Two chains of a parts feeder meet on an idler, whose hub turns on a fixed upright post. The post is your part; 60 a year. Heights are from the top of the plate it stands on.

- **Plate:** one M12 screw comes up through it, on the post's axis.
- **Hub:** runs on two bronze bushes with a 25 mm bore and 39 mm flanges. Over the flanges it reaches from 113 to 235 mm.
- **Above the hub:** a clamp collar, bore 25 mm and 15 mm long, keeps the hub down.
- **Room:** the chain case's cover lies at 254 mm.

The hub turns at 60 rpm and is greased. The worst case is a jammed bowl: until the drive slips, the upper chain is tight on both sides of the idler and pulls it sideways with 1,160 N, at 219 mm. The hall is dry.

The post is a cantilever with a bearing journal at its upper end. I make it from 50 mm bright C45 bar, tapped at the foot, with the journal turned against the tailstock.

The journal is 24.95 mm, which gives the bushes 0.05 mm of play. Its root is the weakest section, with an undercut to 24.35 mm that lets the lower bush seat flat. The bending there is 1,160 x 106/1,417 = 87 MPa, well within C45.

Below the hub the bar keeps its full 50 mm, then tapers to 39 mm, the size of the bush's flange. The broad foot matters because one screw holds it. The chain tips the post with 1,160 x 0.219 = 254 N m. Over the foot's radius, 24 mm inside its chamfer, that is 10.6 kN on the screw; a foot half as wide would double it. The M12 thread is 26 mm deep.

The post is 251 mm long, enough for the collar and 3 mm short of the cover.

The part in FreeCAD (millimetres):

```python
"""Idler post. Here z is counted from the floor, so the top of the plate, the brief's zero, lies at 852 (MOUNT_TOP)."""

import FreeCAD as App
import Part
from FreeCAD import Vector

ARM_TOP = 840
SHAFT_D = 25
MOUNT_T = 12
MOUNT_TOP = ARM_TOP + MOUNT_T
IDLER_LOW = 965
IDLER_HIGH = 1087
IDLER_HUB_D = 50
COARSE = {4: 0.7, 5: 0.8, 6: 1, 8: 1.25, 10: 1.5, 12: 1.75, 16: 2, 20: 2.5}


def tap(shape, at, d, depth):
    """Blind threads, with the core drilled three pitches deeper."""
    thread = Part.makeCylinder(d / 2, depth, at)
    core = Part.makeCylinder((d - COARSE[d]) / 2, depth + 3 * COARSE[d], at)
    return shape.cut(thread).cut(core)


def lathe(points):
    """Revolves corners (r, z) about z."""
    corners = [Vector(r, 0, z) for r, z in points]
    face = Part.Face(Part.makePolygon(corners + corners[:1]))
    return face.revolve(Vector(0, 0, 0), Vector(0, 0, 1), 360)


IDLER_JOURNAL = SHAFT_D - 0.05
IDLER_TOP = IDLER_HIGH + 16
IDLER_THREAD = 26
BUSH_RIM = 39
# The undercut of the seat that runs up from its shoulder
IDLER_RELIEF = [(IDLER_JOURNAL / 2 - 0.3, IDLER_LOW), (IDLER_JOURNAL / 2 - 0.3, IDLER_LOW + 2),
                (IDLER_JOURNAL / 2, IDLER_LOW + 2)]
IDLER_OUTSIDE = [(IDLER_HUB_D / 2 - 1, MOUNT_TOP), (IDLER_HUB_D / 2, MOUNT_TOP + 1),
                 (IDLER_HUB_D / 2, IDLER_LOW - 12), (BUSH_RIM / 2, IDLER_LOW),
                 *IDLER_RELIEF,
                 (IDLER_JOURNAL / 2, IDLER_TOP - 1), (IDLER_JOURNAL / 2 - 1, IDLER_TOP)]

post = lathe([(0, MOUNT_TOP), *IDLER_OUTSIDE, (0, IDLER_TOP)])
post = tap(post, Vector(0, 0, MOUNT_TOP), 12, IDLER_THREAD)

result = post
Part.show(result)
```
